A small wearable circuit needs a holder that keeps a coin cell against the underside of its board and carries current from the cell's can. The cell is 16 mm across, 2.9 to 3.2 mm thick and 1.8 g. Its minus face lies on the board, and it slides in from the tail. Take the midpoint between two 1.7 mm plated holes, 21.1 mm apart across the board, as datum: the cell's centre lies 0.9 mm toward the tail. Boards are 0.8 or 1.6 mm thick, and the holes can be reached from their top. An insect's wings leave 4.5 mm of depth under the board. Users push the cell in with up to 20 N and remove it without a tool; a 0.75 m fall must not throw it out. Use is indoors and dry, and 6,000 are needed a year.

One piece must be spring, contact and frame, so I stamp it from 0.2 mm hard spring steel in a progressive die, which 6,000 a year can carry. Nickel plating takes the solder, and a bake guards against embrittlement.

The piece is 3.8 mm deep, leaving 0.4 mm between plate and a 3.2 mm cell. Two 2.6 mm wide fingers fill that gap and press with an estimated 3 N. They are drawn as the cell holds them, rising at 5°; the die must form them at 15°, so that their crests stand about 0.8 mm higher before the cell goes in. Fingers and plate share that 0.8 mm: at about 10 N/mm, each finger bends 1.5 / 10 = 0.15 mm, and the plate gives the other 0.65 mm. At worst it bows down that far, to 3.8 + 0.65 = 4.45 mm of the 4.5 mm, so the depth must be measured with a 3.2 mm cell in. Turned-up guides leave 0.2 mm each side. Two stops at 45° take the push, 20 / (2 cos 45°) = 14.1 N each, and leave about 8.9 mm of rim open for a fingernail. Their roots come close to yield and need testing.

Behind the cell a 5.2 mm wide catch stands 0.7 mm over its face, with a 45° holding side and a 30° lead-in. Over a 2.9 mm cell, which the fingers lift against the board, it stands only 0.7 - 0.3 = 0.4 mm, less what the plate bows there, so the 0.75 m fall, tail first, still has to be tested with the thinnest cell. Fingers and catch bend along the grain, so their inside radius is 1.2 mm, against 0.8 mm elsewhere. The tabs rise 2.2 mm, which leaves 0.6 mm to solder above the thicker board.

The part in CadQuery (millimetres):

```python
"""Cell retainer, as it hangs under the board: +x to the left, +y to the tail, +z up to the board.

The origin lies midway between the tabs on the plate's outer face; the board's underside is at z = 3.8.
"""

import math
import cadquery as cq

TAB_SPAN = 21.1
CELL_D, CELL_H = 16.0, 3.2  # CR1632 to IEC 60086
CELL_EDGE = 0.3
CELL_PLAY, GUIDE_PLAY = 0.1, 0.2  # to the stops and to each guide
CELL_SETBACK = 0.9  # from the tabs to the cell's centre, toward the tail
STRIP = 0.2  # hard spring steel
BEND_R, LEAF_R, NEUTRAL_LINE = 4 * STRIP, 6 * STRIP, 0.5  # fingers and catch are bent along the strip's grain, and so more gently
RETAINER_DEPTH = 3.8
WALL_LENGTH = 10.0
TAB_W, TAB_H, TAB_ROOT_R, TAB_TIP_R = 1.5, 2.2, 0.1, 0.5
TAB_SPREAD = 0.2  # each tab stands toward the outer side of its hole, so that the pair locates the retainer within 0.1
PLATE_HALF = 9.4  # the lobes end short of the walls' bends
PLATE_REAR = 10.0
LOBE_INNER, LOBE_R = 3.6, 2.8
LOBE_INNER_R, NOTCH_Y, NOTCH_R = 2.0, 7.5, 0.4
CORNER_R = 0.2
STOP_W, STOP_ANGLE, GUIDE_W, FLAP_H = 3.6, 45, 2.4, 2.2
SLOT, RELIEF = 0.5, 0.4
ROOT_SLOT, ROOT_R = 0.8, 0.35  # wider and rounder beside the loaded roots of fingers and stops
FINGER_W, FINGER_ROOT_Y, FINGER_TIP = 2.6, 3.0, 0.8
FINGER_RISE = 5
FINGER_DROP = 12
CATCH_W, CATCH_BITE, CATCH_PLAY, CATCH_TIP = 5.2, 0.7, 0.1, 1.3  # width, height over the cell's face, play, length of the lead-in
CATCH_RISE, CATCH_DROP = 45, 30  # degrees of the holding face and of the lead-in


def both_halves(half):
    return half + [(-x, y, r) for x, y, r in reversed(half)]


def rounded(corners):
    """A sketch from corners (x, y, radius)."""
    points = [(x, y) for x, y, _ in corners]
    sketch = cq.Sketch().polygon(points + points[:1])
    for x, y, r in corners:
        if r:
            sketch = sketch.reset().vertices(cq.NearestToPointSelector((x, y, 0))).fillet(r)
    return sketch.reset()


WALL_INSIDE = TAB_SPAN / 2 + TAB_SPREAD - STRIP / 2
OUTER_R = BEND_R + STRIP
GUIDE_ROOT = CELL_D / 2 + GUIDE_PLAY + OUTER_R
STOP_ROOT = CELL_D / 2 + CELL_PLAY * math.cos(math.radians(STOP_ANGLE)) - BEND_R
FINGER_HALF = SLOT / 2 + FINGER_W
CELL_LIFT = RETAINER_DEPTH - CELL_H - STRIP


def allowance(degrees, radius):
    """The flat length of a bend."""
    return math.radians(abs(degrees)) * (radius + NEUTRAL_LINE * STRIP)


def crest(height, rise, drop, tip):
    """A leaf that rises to a crest so high over the plate and drops again: each bend's degrees and the straight after it."""
    slope = math.radians(rise)
    return [(rise, (height - (2 * LEAF_R + STRIP) * (1 - math.cos(slope))) / math.sin(slope)), (-rise - drop, tip)]


def flat_length(bends):
    return sum(allowance(degrees, LEAF_R) + straight for degrees, straight in bends)


FINGER = crest(CELL_LIFT, FINGER_RISE, FINGER_DROP, FINGER_TIP)
CATCH = crest(CELL_LIFT + CATCH_BITE, CATCH_RISE, CATCH_DROP, CATCH_TIP)
CATCH_ROOT_Y = (CELL_SETBACK + CELL_D / 2 + CATCH_PLAY - CELL_LIFT / math.tan(math.radians(CATCH_RISE))
                - (LEAF_R + CELL_EDGE) * math.tan(math.radians(CATCH_RISE / 2)))
FLAP_FLAT = allowance(90, BEND_R) + FLAP_H - OUTER_R


def on_stop(out, across):
    """A point of the plate, out from the cell's centre toward the left stop, and across toward the wall."""
    c, s = math.cos(math.radians(STOP_ANGLE)), math.sin(math.radians(STOP_ANGLE))
    return across * c + out * s, across * s - out * c + CELL_SETBACK


def plate_outline(wall_end, stop_end, catch_end):
    """The left half of the plate, with its stop, its wall and its catch laid flat as far as given."""
    half, foot = STOP_W / 2, STOP_ROOT - RELIEF
    x, y = on_stop(foot, half + ROOT_SLOT)
    return [(*on_stop(foot, -half), ROOT_R), (*on_stop(stop_end, -half), 0), (*on_stop(stop_end, half), 0), (*on_stop(foot, half), ROOT_R), (x, y, ROOT_R),
            (x + (y + WALL_LENGTH / 2) * math.tan(math.radians(STOP_ANGLE)), -WALL_LENGTH / 2, CORNER_R),
            (wall_end, -WALL_LENGTH / 2, 0), (wall_end, WALL_LENGTH / 2, 0), (PLATE_HALF, WALL_LENGTH / 2, CORNER_R),
            (PLATE_HALF, PLATE_REAR, LOBE_R), (LOBE_INNER, PLATE_REAR, LOBE_INNER_R), (LOBE_INNER, NOTCH_Y, NOTCH_R), (CATCH_W / 2, NOTCH_Y, NOTCH_R), (CATCH_W / 2, catch_end, 0)]


def guide_slot(side):
    """The U-shaped slot that frees a side guide."""
    root, tip, half = GUIDE_ROOT + RELIEF, GUIDE_ROOT - FLAP_FLAT, GUIDE_W / 2
    corners = [(root, half, CORNER_R), (root, half + SLOT, CORNER_R), (tip - SLOT, half + SLOT, SLOT), (tip - SLOT, -half - SLOT, SLOT),
               (root, -half - SLOT, CORNER_R), (root, -half, CORNER_R), (tip, -half, CORNER_R), (tip, half, CORNER_R)]
    return [(side * x, y + CELL_SETBACK, r) for x, y, r in corners]


def finger_slot():
    """The W-shaped slot that frees the two spring fingers."""
    root, tip = FINGER_ROOT_Y + RELIEF, FINGER_ROOT_Y - flat_length(FINGER)
    return both_halves([(FINGER_HALF + ROOT_SLOT, tip - SLOT, SLOT), (FINGER_HALF + ROOT_SLOT, root, ROOT_R), (FINGER_HALF, root, ROOT_R),
                        (FINGER_HALF, tip, CORNER_R), (SLOT / 2, tip, CORNER_R), (SLOT / 2, root, CORNER_R)])


def flap(outline, width):
    """A square bend that starts at the origin toward +x, and the flap that it turns up; outline: one half, across and up."""
    face = rounded(both_halves([(width / 2, OUTER_R, 0), *outline]))
    s = math.sqrt(0.5)
    bend = (
        cq.Workplane("XZ")
        .moveTo(0, 0)
        .threePointArc((OUTER_R * s, OUTER_R - OUTER_R * s), (OUTER_R, OUTER_R))
        .lineTo(BEND_R, OUTER_R)
        .threePointArc((BEND_R * s, OUTER_R - BEND_R * s), (0, STRIP))
        .close()
        .extrude(width / 2, both=True)
    )
    return bend.union(cq.Workplane("YZ", origin=(BEND_R, 0, 0)).placeSketch(face).extrude(STRIP))


def leaf(bends, width):
    """A spring leaf as it stands with the cell in place; it starts at the origin toward +x."""
    x, z, heading = 0, STRIP / 2, 0
    stations = [(x, z, heading)]  # along the middle of the strip: each bend's middle and end, and the end of its straight
    for degrees, straight in bends:
        radius = math.copysign(LEAF_R + STRIP / 2, degrees)
        for _ in range(2):
            turned = heading + math.radians(degrees / 2)
            x += radius * (math.sin(turned) - math.sin(heading))
            z += radius * (math.cos(heading) - math.cos(turned))
            heading = turned
            stations.append((x, z, heading))
        x += straight * math.cos(heading)
        z += straight * math.sin(heading)
        stations.append((x, z, heading))
    lower, upper = ([(x - t * math.sin(a), z + t * math.cos(a)) for x, z, a in stations] for t in (-STRIP / 2, STRIP / 2))

    profile = cq.Workplane("XZ").moveTo(*lower[0])
    for i in range(1, len(lower), 3):
        profile = profile.threePointArc(lower[i], lower[i + 1]).lineTo(*lower[i + 2])
    profile = profile.lineTo(*upper[-1])
    for i in range(len(upper) - 1, 0, -3):
        profile = profile.lineTo(*upper[i - 1]).threePointArc(upper[i - 2], upper[i - 3])
    return profile.close().extrude(width / 2, both=True).faces(">X").edges("not |Y").fillet(CORNER_R)


def polar(body, radius, angle):
    """The body moved out along +x and then turned about the origin."""
    return body.translate((radius, 0, 0)).rotate((0, 0, 0), (0, 0, 1), angle)


plate = rounded(both_halves(plate_outline(WALL_INSIDE - BEND_R, STOP_ROOT, CATCH_ROOT_Y)))
slots = [rounded(s) for s in (guide_slot(1), guide_slot(-1), finger_slot())]
wall = flap([(WALL_LENGTH / 2, RETAINER_DEPTH, CORNER_R), (TAB_W / 2, RETAINER_DEPTH, TAB_ROOT_R), (TAB_W / 2, RETAINER_DEPTH + TAB_H, TAB_TIP_R)], WALL_LENGTH)
guide, stop = (flap([(width / 2, FLAP_H, CORNER_R)], width) for width in (GUIDE_W, STOP_W))
finger, catch = leaf(FINGER, FINGER_W), leaf(CATCH, CATCH_W)

part = cq.Workplane("XY").placeSketch(plate).extrude(STRIP)
for slot in slots:
    part = part.cut(cq.Workplane("XY").placeSketch(slot).extrude(STRIP))
guide_window, finger_window = FLAP_FLAT + SLOT / 2, flat_length(FINGER) + SLOT / 2
part = (
    part
    .pushPoints([(side * (GUIDE_ROOT - guide_window / 2), CELL_SETBACK) for side in (1, -1)])
    .rect(guide_window, GUIDE_W + SLOT)
    .cutBlind(STRIP)
    .pushPoints([(0, FINGER_ROOT_Y - finger_window / 2)])
    .rect(2 * FINGER_HALF + SLOT, finger_window)
    .cutBlind(STRIP)
)
for angle in (0, 180):
    part = part.union(polar(wall, WALL_INSIDE - BEND_R, angle))
    part = part.union(polar(guide, -GUIDE_ROOT, angle).translate((0, CELL_SETBACK, 0)))
for angle in (-90 - STOP_ANGLE, -90 + STOP_ANGLE):
    part = part.union(polar(stop, STOP_ROOT, angle).translate((0, CELL_SETBACK, 0)))
for side in (1, -1):
    part = part.union(polar(finger, 0, -90).translate((side * (FINGER_W + SLOT) / 2, FINGER_ROOT_Y, 0)))
part = part.union(polar(catch, 0, 90).translate((0, CATCH_ROOT_Y, 0)))

result = part
```
